Inside a wall-mounted control box, this part carries the terminal strip, earth bar and a 320 g transformer, which are screwed to it at a bench before it goes in; 120 are built a year. From the box's centre, it lands on four M5 threaded seats at 138 x 190 mm, 7 mm proud of the box's back, and its units need M4 threads at x/y -16/±72.2, -64/33, -64/-49, 56/71.4 and 56/20.6 mm, with no access from behind once it is in. Four column screws with 12 mm washers at ±87/±98 mm must stay reachable once it is in, and the box's end flanges begin 109.5 mm above and below the centre.

A unit may have to be changed in the box, from the front, so the threads must be in the panel itself. Loose nuts would be out of reach in the finished box, and six pressed-in ones would be extra parts.

I use 2.28 mm DC01, turret punched and powder coated with the threads masked. Plain sheet gives an M4 screw little more than half a diameter of thread. Collars drawn 1.7 mm out of the back bring it to 4 mm, one full diameter, and sit easily in the 7 mm behind the panel.

The plate is 158 x 210 mm. Its sides end 2 mm short of the column screws' washers, so those screws go in with the panel in place, and its ends clear the flanges by 4.5 mm. The four fixing holes are 6 mm for M5 screws, to forgive the placing of the welded seats. Corners are rounded to 3 mm for the wirer's hands.

The model, in build123d:

```python
"""Back panel."""

from build123d import *

CLEAR_M5 = 6
PANEL = (158, 210, 2.28)
PANEL_PITCH = (138, 190)
PANEL_R, TAP_D, COLLAR_H = 3, 4, 1.7
STRIP_X = -16
WAYS = 12
WAY_PITCH = 11.1
STRIP_HOLES = (WAYS + 1) * WAY_PITCH
BAR_X = -64
BAR_MID = -8
BAR_HOLES = 82
TRAFO_AT = (56, 46)
TRAFO_HOLES = 50.8


def grid(pitch, at=(0, 0)):
    return [(at[0] + i * pitch[0] / 2, at[1] + j * pitch[1] / 2) for j in (1, -1) for i in (-1, 1)]


def pair(at, pitch):
    return [(at[0], at[1] + j * pitch / 2) for j in (1, -1)]


UNIT_SCREWS = [*pair((STRIP_X, 0), STRIP_HOLES), *pair((BAR_X, BAR_MID), BAR_HOLES)]
TRAFO_SCREWS = pair(TRAFO_AT, TRAFO_HOLES)
PANEL_TAPS = [*UNIT_SCREWS, *TRAFO_SCREWS]
DOWN = (Align.CENTER, Align.CENTER, Align.MAX)

with BuildPart() as panel:
    with BuildSketch():
        RectangleRounded(*PANEL[:2], PANEL_R)
    extrude(amount=PANEL[2])
    with Locations(*grid(PANEL_PITCH)):
        Hole(CLEAR_M5 / 2)
    # Drawn collars give each M4 thread one diameter of length
    with Locations(*PANEL_TAPS):
        Cylinder((TAP_D + PANEL[2]) / 2, COLLAR_H, align=DOWN)
        Hole(TAP_D / 2)

result = panel.part
```
